In a mobile robot, the power board lies above the front castors. This tray holds it there. Datum: the board's centre, at the top of the posts that the tray rests on.

1. The board measures 140 x 100 mm and stands on M3 standoffs with 6 mm studs, at x = ±64, y = ±44.
2. Three posts of 16 mm diameter, tapped M6 on top, stand at (±45, 43) and (0, -55).
3. Plugs are pushed onto the board by hand, with up to 50 N anywhere.
4. The castor beam rocks underneath. Over the board's width it rises to 3.9 mm below the level of the posts' tops, and further out it rises higher. Nothing may touch it.
5. It works indoors, in a closed base.
6. 100 are needed a year.

A flat plate does this job, so the tray is laser-cut 5052 aluminium, 4 mm thick and 144 x 116 mm, with 6 mm corners. It reaches 2 mm past the board on three sides, and 14 mm on the fourth, where the single post stands.

Four M3 holes are tapped straight into the plate. At 4 mm they have eight turns, and the 6 mm studs stick out only 2 mm below, clear of the rocking beam. Three 6.6 mm holes take the screws into the posts.

The worst push is on a corner of the board beside the single post, 62 mm outside the line between two posts. 50 N there bends the plate with 3.1 N m. Across about 114 mm of sound width that is 10 MPa, so the overhang needs no fourth post or folded rim.

CAD program (build123d, mm):

```python
"""Board tray. The board's centre lies at x = 0, y = -113 here; z = 0 is the tray's underside, on the tops of the posts."""

from collections import namedtuple
from build123d import *

PLATE_T = 4
TRAY = (144, 116)
TRAY_Y = -119
SPACERS = [(-45, -70), (45, -70), (0, -168)]
Unit = namedtuple("Unit", "at size pitch")  # the board's middle, its size, and the pitch of its four standoffs
POWER_BOARD = Unit((0, -113), (140, 100), (128, 88))
UP = (0, 0, 1)
BACK = (0, 1, 0)
RIGHT = (1, 0, 0)
HIGH = (Align.CENTER, Align.CENTER, Align.MAX)
CLEAR = {2.5: 2.9, 3: 3.4, 4: 4.5, 5: 5.5, 6: 6.6, 8: 9, 10: 11}


def seat(at, way=UP):
    """A place on a face; its z points out of the face."""
    return Location(Plane(at, x_dir=BACK if abs(way[0]) > 0.99 else Vector(RIGHT) - Vector(way) * Vector(way).X, z_dir=way))


def on(points, z, way=UP):
    return [seat((x, y, z), way) for x, y in points]


def corners(pitch, at=(0, 0)):
    return [(at[0] + i * pitch[0] / 2, at[1] + j * pitch[1] / 2) for i in (-1, 1) for j in (-1, 1)]


def feet(unit):
    return corners(unit.pitch, unit.at)


def bore(places, d, depth):
    with Locations(*places):
        Cylinder(d / 2, depth, align=HIGH, mode=Mode.SUBTRACT)


def rounded(width, length, radius, at=(0, 0), plane=Plane.XY):
    with BuildSketch(plane) as outline:
        with Locations(at):
            RectangleRounded(width, length, radius)
    return outline.sketch


with BuildPart() as tray:
    extrude(rounded(*TRAY, 6, (0, TRAY_Y)), PLATE_T)
    bore(on(SPACERS, PLATE_T), CLEAR[6], PLATE_T)
    bore(on(feet(POWER_BOARD), PLATE_T), 3, PLATE_T)

result = tray.part
```
